Each large joint of our arm has a brake whose steel star must slip on the motor's shaft at 1.1 ± 0.1 N m. The star is squeezed between two identical friction washers; design the washer.

The shaft is Ø24 with one flat, 11.5 mm from its axis. The star is 2.8 mm thick, ground on both faces, with a bore of 24.2 mm and a solid disc of Ø44. A wave spring, Ø36 outside and Ø25 inside, presses one washer with 290 N. A nut of Ø36 backs the other. The brake's pin comes in to 22.7 mm from the axis at the star's level.

The faces get MoS2 paste, friction about 0.12. Slipping is rare and lasts well under a second. The washers themselves must turn with the shaft. 300 a year.

The outside diameter sets the torque. With Ø38 the contact runs from 24.2 to 38 mm, a mean radius of 15.6 mm. Two faces then give 2 × 0.12 × 290 × 0.0156 = 1.09 N m, in the middle of what the nut can trim. At radius 19 the washer also stays 3.7 mm clear of the pin.

Pressure is low: 290 N on 674 mm² is 0.43 MPa. Phosphor bronze against ground steel runs well under paste, and the cheap washer wears before the star does.

The hole is a D, 0.05 mm larger than the shaft all round. Its flat makes the washer turn with the shaft, so all slip happens on the pasted faces and none of it can unscrew the nut.

At 1 mm thick it is laser-cut from bronze strip. Tumbling takes off the burr, which would otherwise keep the faces from lying flat.

The model, in CadQuery:

```python
"""Large friction washer."""

import math
import cadquery as cq

STAR_FIT = 0.2
bearing = (25, 37, 7)
friction = (38, 1)


def shaft_end():
    """Diameter of the rotor shaft's two ends, and the height of their flats above the axis."""
    return bearing[0] - 1, bearing[0] / 2 - 1


def d_hole(outline, play):
    d, flat = shaft_end()
    r, x = d / 2 + play, flat + play
    y = math.sqrt(r**2 - x**2)
    return outline.moveTo(x, -y).lineTo(x, y).threePointArc((-r, 0), (x, -y)).close()


outline = cq.Workplane("XY").circle(friction[0] / 2)

result = d_hole(outline, STAR_FIT / 4).extrude(friction[1])
```
